Hair, fluff and fingers must be kept out of the belts under a small indoor robot. Please design the closure beneath its front half. Datum: the floor under the robot's middle, x ahead.

The steel chassis above has its underside at z 88, with M4 threads at (28, ±146), (-32, ±130) and (86, 0). The drive parts hang down to z 36. Two tyres, 125 mm across and 30 wide, turn on an axle at x 72, z 62.5, centred at y ±99, and must reach the floor. A skirt surrounds everything, with its lower edge at z 18; inside its 3 mm wall there is room to x 155 in front and y ±183 at the sides. It swells ahead of each tyre, so that at 45 degrees to either side of straight ahead the room reaches 185 mm from the middle. Castors behind sweep forward to x -54. At (145, 0) a sensor looks straight down through two lenses at y ±7.

The robot crosses 10 mm sills. Staff open this part to clean the tyres. Volume is 1,000 a year.

The threads are 66 mm above where a floor can lie, so the part needs long legs as well as a tray. Moulded ABS gives both in one shot. The tray is 3 mm thick with its underside at z 19, just inside the skirt and 9 mm clear of a sill.

Five hollow posts rise to the chassis. Each is a well with a 3 mm floor at its top, so short M4 screws go in from below and hold the cover without squeezing a long plastic column.

Each tyre passes through an opening of 116 × 36 mm at its top, almost 3 mm clear at each side. A wall 10 mm high round it keeps hair from creeping over the tray to the belts. A rib 8 mm high between the two openings stiffens the tray across, and so does the back wall.

The rear edge stops at x -48, 6 mm short of the castors' sweep. The front edge is notched 32 mm wide, so nothing lies in the sensor's view.

The back is shut by a wall 60 mm high, up to z 82; screw heads under the chassis hang down to z 84 there. A rib 8 mm high, with its top at z 30, would leave a gap of 58 mm under the chassis, which lets hair from the castors, or a hand when the robot is lifted, in to the belts. The wall leaves 6 mm, too low for a finger. With 1.6 mm at its top and half a degree of draft a side, the wall is 2.7 mm thick at its foot; any sink mark that this leaves in the tray faces the floor. Ends at y ±170 would stop up to 10 mm short of the skirt, and hair would creep round them. So the wall runs on to about 2 mm from the skirt at both ends, and narrows upward as the skirt does.

The part in CadQuery (millimetres):

```python
"""Bottom cover."""

import math
import cadquery as cq

SKIRT_ROW = (158, 169, 186, 2.2, 13)  # front, back, side, exponent, toe
WALL = 3  # skirt and tray
DRAFT = math.tan(math.radians(1))
TOE_ANGLE, TOE_SPREAD = 45, 44  # middle and half width of a toe's swell, in degrees from straight ahead
HEEL_SHARE = 0.6  # the heels swell less than the toes


def spot(row, angle):
    """The point of a row at an angle from straight ahead."""
    front, back, side, n, toe = row
    c, s = math.cos(math.radians(angle)), math.sin(math.radians(angle))
    reach = front if c > 0 else back
    r = (abs(c / reach) ** n + abs(s / side) ** n) ** (-1 / n)
    off_toe = (math.degrees(math.atan2(abs(s), abs(c))) - TOE_ANGLE) / TOE_SPREAD
    swell = toe * (1 if c > 0 else HEEL_SHARE) * max(0, 1 - off_toe**2) ** 2
    return ((r + swell) * c, (r + swell) * s)


def peg(at, d, length):
    """A round boss or cored hole: d across where it starts, and opening by its draft on the way down."""
    return cq.Solid.makeCone(d / 2, d / 2 + DRAFT * length, length, cq.Vector(*at), cq.Vector(0, 0, -1))


def taper(at, w, h, length, slope=DRAFT, r=0):
    """A rib or pocket: w by h where it starts, and opening by its draft on the way down."""
    sections = []
    for s in (length, 0):
        section = cq.Sketch().rect(w + 2 * slope * s, h + 2 * slope * s)
        if r:
            section = section.vertices().fillet(r + slope * s).reset()
        sections.append(section.moved(cq.Location(cq.Vector(0, 0, -s))))
    return cq.Workplane("XY", origin=at).placeSketch(*sections).loft(ruled=True)


def plan(row, inset):
    """The outline of a row seen from above, drawn in by inset."""
    front, back, side, n, toe = row
    flat = (front - inset, back - inset, side - inset, n, toe)
    return [spot(flat, 175 + 10 * k) for k in range(36)]


def both(*points):
    """Points (x, y) and their twins on the other side of the robot."""
    return [(x, side * y) for x, y in points for side in (1, -1)]


CLEAR_M4 = 4.5
WELL_D, WELL_BOSS, WELL_FLOOR = 8, 12, 3  # screw wells in the posts; both diameters are made 1 larger below
WHEEL_X = 72
TRACK = 198
CHASSIS_Z = 88
WHEEL_SLOT = (116, 36)
SKIRT_Z = 18
COVER_Z, COVER_END, COVER_POSTS = SKIRT_Z + 1, -48, both((28, 146), (-32, 130)) + [(WHEEL_X + 14, 0)]  # the cover lies under the drives, and ends ahead of the castors
BACK_WALL = [(21, 357), (62, 353), (82, 347)]  # height, and the wall's length there: its ends keep about 2 from the skirt, which narrows upward
NOSE_SEAT_X = 145

low, floor = COVER_Z, COVER_Z + WALL
cover = (
    cq.Workplane("XY", origin=(0, 0, low))
    .spline(plan(SKIRT_ROW, WALL + 1.5), periodic=True, parameters=list(range(37)), makeWire=True)
    .extrude(WALL)
)
cover = cover.intersect(
    cq.Workplane("XY", origin=(COVER_END, 0, 0)).box(400, 400, 100, centered=(False, True, False))
)
cover = cover.union(taper((WHEEL_X, 0, floor + 8), 1.6, TRACK, 9))  # rib

top = BACK_WALL[-1][0]  # the back wall is 1.6 thick there, and has half a degree of draft a side
wall_sections = [
    cq.Sketch().rect(1.6 + (top - z) * DRAFT, length).moved(cq.Location(cq.Vector(0, 0, z)))
    for z, length in BACK_WALL
]
cover = cover.union(
    cq.Workplane("XY", origin=(COVER_END + 4, 0, 0)).placeSketch(*wall_sections).loft(ruled=True)
)

for y in (TRACK / 2, -TRACK / 2):  # wheel wells
    cover = cover.union(taper((WHEEL_X, y, floor + 10), WHEEL_SLOT[0] + 4, WHEEL_SLOT[1] + 4, 11, DRAFT, 6))
    cover = cover.cut(taper((WHEEL_X, y, floor + 11), *WHEEL_SLOT, 16, -DRAFT, 4))

for x, y in COVER_POSTS:
    cover = cover.union(peg((x, y, CHASSIS_Z), WELL_BOSS + 1, CHASSIS_Z - floor + 1))
    cover = cover.cut(peg((x, y, CHASSIS_Z - WELL_FLOOR), WELL_D + 1, CHASSIS_Z))
cover = cover.cut(
    cq.Workplane("XY", origin=(0, 0, CHASSIS_Z)).pushPoints(COVER_POSTS).circle(CLEAR_M4 / 2).extrude(-5)
)

# nothing lies in the nose sensor's sight
cover = cover.cut(
    cq.Workplane("XY", origin=(NOSE_SEAT_X - 8, 0, 0))
    .box(40, 32, floor + 1, centered=(False, True, False))
    .edges("|Z")
    .fillet(5)
)

result = cover
```
